This is the lower half of a UAV's body. It forms the belly and carries a rigid equipment box. Datum: x from the centre line, y aft from the wing's leading edge, z up from the joint with the upper half.
- Flat root ribs close it at x = ±337.5.
- The box is 160 wide, y -545 to 444. Its floor is at z = -67. Its side edges are at -70 as far as y = 234, then rise to -54 at y = 290; from about y = 360 they end on the belly.
- Tubes cross at y 175, z 0 (25 mm) and y 372, z 2 (14 mm). Side trays have their undersides at z = -10, y 246 to 334.
- Openings: 70 mm at y 50; 36 mm at y -90; room round an 8 mm wide hook, y -300 to -244.
- A 6 mm probe lies at z -54, its tip at y -730. 4 mm pressure ports sit at (±126.7, -475.5, -14).
- Hand access to a plug at x -78, y -281, z -27. Its loop reaches out to x -128, and a pull tab trails from it outside the flank.
- Belly landing on grass at 1.5 m/s sink, 12.3 kg.
- Stay ahead of y = 505 and above z = -100.
- 25 a year.

The belly must be light and must give way under the box when it lands. I mould it in foam as a shell with a 5.3 mm wall, measured square to the skin, and 1° of draft so that it leaves the tool.

Eight posts, 13 mm square at the foot and tapering, rise to the box at x = ±71. They keep its side edges about 14 mm off the wall along the flat of the belly. If 9 mm of that crushes, the stop from 1.5 m/s takes 1.5² / (2 x 0.009) = 125 m/s², which a drop test must confirm.

Ribs 5 mm thick stand under both tubes and the side trays, with their edges at z = -12.5, -5 and -10, so those pieces rest on foam. The probe's slot is 5.6 mm wide, so the foam grips the 6 mm tube. The hook's slot is 28 mm wide and runs well past the hook at both ends, to let the launch ring in and out. A notch in the right flank, open to the joint, is 72 mm wide there and 52 mm deep. It admits fingers, not a whole hand, which is some 85 mm broad; they need only reach the plug's loop, which ends about level with the flank.

The part in CadQuery (millimetres):

```python
"""Body lower."""

import math
import cadquery as cq

CHORD_Z = 90
PLY = 2
PLAY = 0.2
HANDS = (1, -1)  # left, right
BOOM_X = 349
BOOM_D = 18
CHEEK = 0.5
SOCKET_HALF = BOOM_D / 2 + CHEEK
BODY_HALF = BOOM_X - SOCKET_HALF - PLY
DECK_Z = 80
BODY_BELLY = [
    (-755, 58, 5, 74, 74, 2.4, 1), (-751, 60, 15, 81, 81, 7, 3), (-738, 62, 28, 91, 91, 13, 5), (-688, 73, 54, 109, 109, 24, 9),
    (-635, 82, 71, 120, 120, 32, 12), (-590, 87, 81, 125, 125, 36, 14), (-560, 88, 85, 126, 126, 38, 14), (-470, 90, 89, 127, 127, 38, 14),
    (-260, 90, 89, 128, 129, 38, 14), (-202, 90, 89, 128, 134, 38, 13), (-138, 90, 89, 128, 160, 40, 12), (-87, 92, 89, 132, 196, 42, 11),
    (-42, 98, 89, 140, 243, 43, 10), (-10, 102, 89, 146, 295, 44, 9.5), (4, 103, 89, 148, 336, 44, 9.5), (20, 104, 89, 149, 375, 44, 10),
    (45, 104, 89, 150, 410, 44, 13.5), (100, 104, 89, 150, 420, 44, 19), (170, 104, 89, 150, 420, 42, 20), (260, 104, 80, 150, 420, 35, 18.5),
    (360, 104, 59, 149, 420, 24, 14.5), (440, 104, 37, 147, 420, 13, 9.5), (504, 104, 18, 144, 420, 3, 2)]
BODY_WALL, BODY_DRAFT, BODY_SECTIONS = 5.3, 1, 56
ROOM_DRAFT, ROOM_PLAN = 4, [(400, -748), (400, 462), (166, 462), (141, 477)]  # the hollow ends short of the nose's tip and of the trailing edge
BODY_END_Y, BODY_END_HALF = 484, 142
TOOTH_X, TOOTH_PITCH, TOOTH_TIP_Y, TOOTH_ROOT_Y, TOOTH_R = 204, 70, 501, 468, 8
STUB_RIB_T, STUB_RIB_X, STUB_RIBS = 5, 180, [(175, 320, -12.5), (252, 320, -10), (372, 320, -5)]  # moulded ribs: y, outer end, edge
CRUSH_X, CRUSH_POST, CRUSH_POSTS = 71, 13, (-394, 0, 100, 140)
PAYLOAD_Y = 50
PAYLOAD_PORT = 70
CAMERA_Y = -90
CAMERA_PORT = 36
ARMING_Y = -281
ARMING_PORT = (72, 62, 52)
HOOK_Y = -280
HOOK_FRONT = -20
HOOK_THROAT = 18
HOOK_FINGER = 18
PITOT_D = 6
PITOT_SLOT = (-701, -654)
STATIC_AT = (126.7, -475.5, -14)
STATIC_D = 4
BAY_HALF = 78
FLOOR_Z = -67


def tan(degrees):
    return math.tan(math.radians(degrees))


def both_sides(half):
    return [*half, *[(-x, y) for x, y in half[::-1]]]


def rounded_rects(centres, length, width, radius):
    return cq.Sketch().push(centres).rect(length, width).reset().vertices().fillet(radius)


def even(rows, count):
    """Rows at even steps, on curves that pass through the given ones and never overshoot them."""
    steps = [math.hypot(b[0] - a[0], 2 * max(abs(v - u) for u, v in zip(a[1:], b[1:]))) ** 0.8 for a, b in zip(rows, rows[1:])]
    rates = [[(v - u) / h for u, v in zip(a, b)] for a, b, h in zip(rows, rows[1:], steps)]
    slopes = [rates[0], *([2 * p * q / (p + q) if p * q > 0 else 0 for p, q in zip(a, b)] for a, b in zip(rates, rates[1:])), rates[-1]]
    out = []
    for i in range(count):
        s, k = i * sum(steps) / (count - 1), 0
        while k < len(steps) - 1 and s > steps[k]:
            s, k = s - steps[k], k + 1
        t, h = s / steps[k], steps[k]
        out.append([(1 + 2 * t) * (1 - t) ** 2 * a + t * (1 - t) ** 2 * h * p + t * t * (3 - 2 * t) * b + t * t * (t - 1) * h * q
                    for a, b, p, q in zip(rows[k], rows[k + 1], slopes[k], slopes[k + 1])])
    return out


def body_poles(row):
    """Half of a cross-section, from the deck's edge outward: shoulder, fillet and stub."""
    _, deck, high, wall, edge, inboard, outboard = row
    reach, step = edge - wall, high - inboard
    blend = reach / (reach + 60)
    poles = [(deck, high), (deck + 0.5 * (wall - deck), high), (wall - 3 - 3 * blend, high - 0.25 * step), (wall - 1 + 8 * blend, high - (0.65 + 0.15 * blend) * step),
             (wall + 0.2 * reach, inboard - 0.1 * blend * (inboard - outboard)), (wall + 0.55 * reach, outboard + (0.5 - 0.2 * blend) * (inboard - outboard)), (edge, outboard), (edge, 0)]
    poles[2:] = [(x - z * tan(BODY_DRAFT), z) for x, z in poles[2:]]
    return [cq.Vector(x, row[0], z) for x, z in poles]


def pole_spline(p):
    """The clamped, uniform cubic B-spline of eight poles, drawn through its knots."""
    knots = [
        p[0],
        (p[1] * 3 + p[2] * 7 + p[3] * 2) * (1 / 12),
        (p[2] + p[3] * 4 + p[4]) * (1 / 6),
        (p[3] + p[4] * 4 + p[5]) * (1 / 6),
        (p[4] * 2 + p[5] * 7 + p[6] * 3) * (1 / 12),
        p[7],
    ]
    tangents = [(p[1] - p[0]) * 3, (p[7] - p[6]) * 3]
    return cq.Edge.makeSpline(knots, tangents=tangents, parameters=[0, 1, 2, 3, 4, 5], scale=False)


def body_section(poles):
    """Below the chord plane."""
    left, right = (pole_spline([cq.Vector(hand * p.x, p.y, -p.z) for p in poles]) for hand in HANDS)
    return cq.Wire.assembleEdges([
        cq.Edge.makeLine(right.startPoint(), left.startPoint()),
        left,
        cq.Edge.makeLine(left.endPoint(), right.endPoint()),
        right,
    ])


def room_poles(ahead, poles, behind):
    """A section one wall further in, square to the skin."""
    legs = [cq.Vector(1, 0, 0), *[(b - a).normalized() for a, b in zip(poles, poles[1:])], cq.Vector(0, 0, -1)]
    moved = []
    for k, (pole, before, after) in enumerate(zip(poles, legs, legs[1:])):
        along, way = (before + after).normalized(), behind[k] - ahead[k]
        inward = cq.Vector(along.z, 0, -along.x)
        moved.append(pole + inward * (BODY_WALL * math.hypot(1, way.dot(inward) / way.y) / math.sqrt(along.dot(after))))
    return [*moved[:-1], moved[-1] - cq.Vector(0, 0, BODY_WALL)]


def body_room(rows):
    """The hollow. Ribs stand under the crossing tubes and the side trays, and posts in the belly carry the box."""
    sections = [body_section(room_poles(*near)) for near in zip(rows, rows[1:], rows[2:])]
    plan = (
        cq.Workplane("XY", origin=(0, 0, 2 * BODY_WALL))
        .polyline(both_sides(ROOM_PLAN)).close()
        .extrude(-2 * CHORD_Z, taper=ROOM_DRAFT)
    )
    room = cq.Workplane(obj=cq.Solid.makeLoft(sections)).intersect(plan)
    for y, end, edge in STUB_RIBS:
        centres = [(hand * (STUB_RIB_X + end) / 2, y) for hand in HANDS]
        ribs = (
            cq.Workplane("XY", origin=(0, 0, edge))
            .placeSketch(rounded_rects(centres, end - STUB_RIB_X, STUB_RIB_T, 2))
            .extrude(-DECK_Z, taper=-BODY_DRAFT)
        )
        room = room.cut(ribs)
    foot = 2 - CHORD_Z
    centres = [(hand * CRUSH_X, y) for y in CRUSH_POSTS for hand in HANDS]
    posts = (
        cq.Workplane("XY", origin=(0, 0, foot))
        .placeSketch(rounded_rects(centres, CRUSH_POST, CRUSH_POST, 2.5))
        .extrude(FLOOR_Z - foot, taper=2 * BODY_DRAFT)
    )
    return room.cut(posts)


def body_plan():
    """The root faces and the saw-tooth trailing edge."""
    teeth = [(TOOTH_X + (k - 1) * TOOTH_PITCH / 2, TOOTH_TIP_Y if k % 2 else TOOTH_ROOT_Y) for k in range(5)]
    points = both_sides([(BODY_HALF, BODY_BELLY[0][0] - 20), (BODY_HALF, TOOTH_TIP_Y - TOOTH_R), *teeth[::-1], (BODY_END_HALF, BODY_END_Y)])
    return cq.Sketch().polygon([*points, points[0]]).vertices("not (<X or >X)").fillet(TOOTH_R)


def belly_openings():
    ports = (
        cq.Workplane("XY")
        .moveTo(0, PAYLOAD_Y).circle(PAYLOAD_PORT / 2)
        .moveTo(0, CAMERA_Y).circle(CAMERA_PORT / 2)
        .extrude(2 * CHORD_Z, both=True)
    )
    front, rear = HOOK_Y + HOOK_FRONT - 35, HOOK_Y + HOOK_THROAT + HOOK_FINGER + 22
    hook_slot = (
        cq.Workplane("XY")
        .placeSketch(rounded_rects([(0, (front + rear) / 2)], 28, rear - front, 6))
        .extrude(2 * CHORD_Z, both=True)
    )
    front, rear = PITOT_SLOT
    pitot_slot = (
        cq.Workplane("XY")
        .placeSketch(rounded_rects([(0, (front + rear) / 2)], PITOT_D - 2 * PLAY, rear - front, 2.5))  # the foam grips the probe
        .extrude(2 * CHORD_Z, both=True)
    )
    return [ports, hook_slot, pitot_slot]


def arming_notch():
    """In the right flank of the nose, open to the seam."""
    above, below, deep = ARMING_PORT
    points = both_sides([(below / 2, -deep), (above / 2 + 1, 10)])
    return (
        cq.Workplane("YZ", origin=(-BAY_HALF, ARMING_Y, 0))
        .placeSketch(cq.Sketch().polygon([*points, points[0]]).vertices().fillet(6))
        .extrude(BAY_HALF - BODY_END_HALF)
    )


rows = [body_poles(row) for row in even(BODY_BELLY, BODY_SECTIONS)]
skin = cq.Workplane(obj=cq.Solid.makeLoft([body_section(poles) for poles in rows]))

shell = skin.intersect(cq.Workplane("XY").placeSketch(body_plan()).extrude(2 * CHORD_Z, both=True))
shell = shell.cut(body_room(rows))
for opening in [*belly_openings(), arming_notch()]:
    shell = shell.cut(opening)
for hand in HANDS:
    static_port = (
        cq.Workplane("YZ", origin=(hand * STATIC_AT[0], *STATIC_AT[1:]))
        .circle(STATIC_D / 2)
        .extrude(2 * BODY_WALL, both=True)
    )
    shell = shell.cut(static_port)

result = shell
```
